Between two windows that meet at a machine's corner, this cladding piece covers the frame post.

Positions are from the front plane, the end plane and the floor:
- Front window's glass ends 87 from the end plane. The end window's glass starts 102 from the front plane.
- Corner panels below and above end at 715 and start at 1,700. Their outer radius is 50; the band continues their surface with a narrow seam.
- The post's front face lies 40 behind the front plane. M6 screws come through it from inside at heights 950 and 1,450, 70 from the end plane.
- No fixings may show outside.
- It carries only itself, bumps and wiping.
- One a machine, ten a year.

The windows and neighbouring panels set the outline, so what remains is to make it stiff, plain and cheap. I use 3 mm DC01, laser-cut and rolled, and then coated.

The band is 982 high, with a 1.5 mm seam at each end. A quarter turn of 50 mm outer radius joins two flats: 35 mm on the front and 48.5 mm on the end. That leaves 2 mm to the front glass and 3.5 mm to the end glass.

The front flat is also where it is held. The screws' line lies 20 mm from the start of the curve and 15 from the edge, so round bosses, 37 mm long to reach the post, can be welded to the flat back and nothing shows outside.

The curve stiffens the sheet against bending along its whole height, so the long edges need no folded lips, which would crowd the glass.

It does little against twisting, and the end flat hangs free, so bumps set the thickness. A push of 100 N on the end flat's upper edge, 97 mm from the front sheet, puts 9.7 N m on the upper boss. In 2 mm sheet that would twist the 248 mm above the screw by 0.07 rad, which moves the edge in by about 7 mm, and at a 16 mm boss it would stress the sheet to nearly 300 MPa, more than DC01 bears without a dent. The twist falls with the cube of the thickness and the stress with its square. So 3 mm leaves 0.07 × (2/3)³ = 0.02 rad, or 2 mm at the edge, and 300 × (2/3)² = 133 MPa, under the 140 at which the softest DC01 yields. Rubber blocks between the end flat and the post would save the 1.2 kg of extra steel, but a push level with a screw would still go mostly through its boss.

The model, in build123d:

```python
"""Corner band, drawn face down: x is the height over the floor, z the depth behind the front plane, and y runs toward the end plane, which lies at y = 50."""

from build123d import *

WIDTH = 3190
SKIN = 3  # 2 would dent at the bosses when the end flat is bumped
SEAM = 3
SILL = 715
LINTEL = 1700
BAND_START = 3105
END_WINDOW = (100, 2080)
CORNER_R = 50
CORNER = (Align.MIN, Align.MIN)
UP = (0, 0, 1)
CUT = Mode.SUBTRACT


def block(x0, x1, y0, y1, z0, z1, mode=Mode.ADD):
    with Locations((x0, y0, z0)):
        Box(x1 - x0, y1 - y0, z1 - z0, align=Align.MIN, mode=mode)


def flange(a, b, height, t, radius=None):
    """Folds a flange up from the edge a-b of a flat that lies to its left; the outer face stands radius + t beyond the edge."""
    radius = radius or t
    along = Vector(*b) - Vector(*a)
    with BuildSketch(Plane(Vector(*a), along.cross(Vector(UP)), -along)) as section:
        with Locations((0, radius + t)):
            Circle(radius + t)
            Circle(radius, mode=CUT)
            Rectangle(radius + t, radius + t, align=(Align.MIN, Align.MAX), mode=Mode.INTERSECT)
        with Locations((radius, radius + t)):
            Rectangle(t, height - radius - t, align=CORNER)
    extrude(section.sketch, along.length, along.normalized())


def rolled_corner(heights, lead, radius, tail):
    """A quarter turn of that outer radius between two flats; the turn begins at y = 0."""
    with BuildPart() as corner:
        block(*heights, -lead, 0, 0, SKIN)
        flange((heights[1], 0), (heights[0], 0), radius + tail, SKIN, radius - SKIN)
    return corner.part


def between(low, high):
    return low + SEAM / 2, high - SEAM / 2


heights = between(SILL, LINTEL)
start = BAND_START

result = rolled_corner(heights, WIDTH - CORNER_R - start, CORNER_R, END_WINDOW[0] - CORNER_R - SEAM / 2)
```
